On top of a robot's gripper tower sits a forward-looking distance sensor. It needs a carrier that also keeps dropped cake layers off the servo leads beside the tower.

- Datum: tower's top face, midway between its two M3 inserts, which lie at x = ±20; y rearward.
- Sensor housing: 35 mm wide, from y = -28 to -14, reaching 13 mm below the tower's top. A 16 mm wide tab runs rearward from it over the carrier, with M3 screws from above at y = -2 and y = 6.
- Leads to be covered: x = 38 to 50 on both sides, near y = -3.
- Room: y from -30 to 18. The servos beside the tower end 1.5 mm below its top face.
- A hand may press on an end with 20 N.
- One a year.

A flat plate on the tower's top meets every need, because nothing may hang lower than 1.5 mm beside the tower. It is laser-cut from 3 mm 6061-T6, drilled and tapped, then tumbled, as hands come near it.

It is 124 mm wide, so it reaches 12 mm past the leads on each side, and 38 mm deep, from y = -26 to 12.

The housing hangs through the plate's plane. A round hollow in the front edge, 70 mm wide and 19 deep, clears its rear by 7 mm in the middle and about 3 at its corners. Where the hollow meets the front edge, the corners are rounded 8 mm.

The sensor's two M3 holes are tapped in the plate, so no nuts are needed over the servos. At the tower's screws about 24 mm of depth remains, less a 3.4 mm hole. A 20 N push 42 mm further out gives 840 / 31 = 27 MPa, which is safe.

The model, in CadQuery:

```python
"""Cross member. The datum midway between the tower's inserts lies at (0, -139) here; z = 0 is the tower's top face."""

import cadquery as cq


def both(points):
    return [(side * x, y) for side in (-1, 1) for x, y in points]


CLEAR = {2: 2.4, 2.5: 2.9, 3: 3.4, 4: 4.5}
FRONT = -165
PLATE_T = 3
SCALLOP_W = 70
CROSS_W, CROSS_REAR, CROSS_SCALLOP = 124, -127, 19
CROSS_SCREWS, NOSE_SCREWS = both([(20, -139)]), [(0, -141), (0, -133)]


def scallop(front, depth):
    """Cuts the round hollow in the middle of a front edge."""
    r = (SCALLOP_W ** 2 / 4 + depth ** 2) / (2 * depth)
    return cq.Workplane("XY").center(0, front + depth - r).circle(r).extrude(PLATE_T)


def make_cross_member():
    scallop_ends = cq.selectors.BoxSelector(
        (-SCALLOP_W / 2 - 1, FRONT - 1, -1),
        (SCALLOP_W / 2 + 1, FRONT + 1, PLATE_T + 1),
    )
    return (
        cq.Workplane("XY", origin=(0, FRONT, 0))
        .box(CROSS_W, CROSS_REAR - FRONT, PLATE_T, centered=(True, False, False))
        .edges("|Z").fillet(3)
        .cut(scallop(FRONT, CROSS_SCALLOP))
        .edges("|Z").edges(scallop_ends).fillet(8)
        .faces(">Z").workplane(origin=(0, 0, PLATE_T))
        .pushPoints(CROSS_SCREWS).hole(CLEAR[3])
        .faces(">Z").workplane(origin=(0, 0, PLATE_T))
        .pushPoints(NOSE_SCREWS).hole(3)
    )


result = make_cross_member()
```
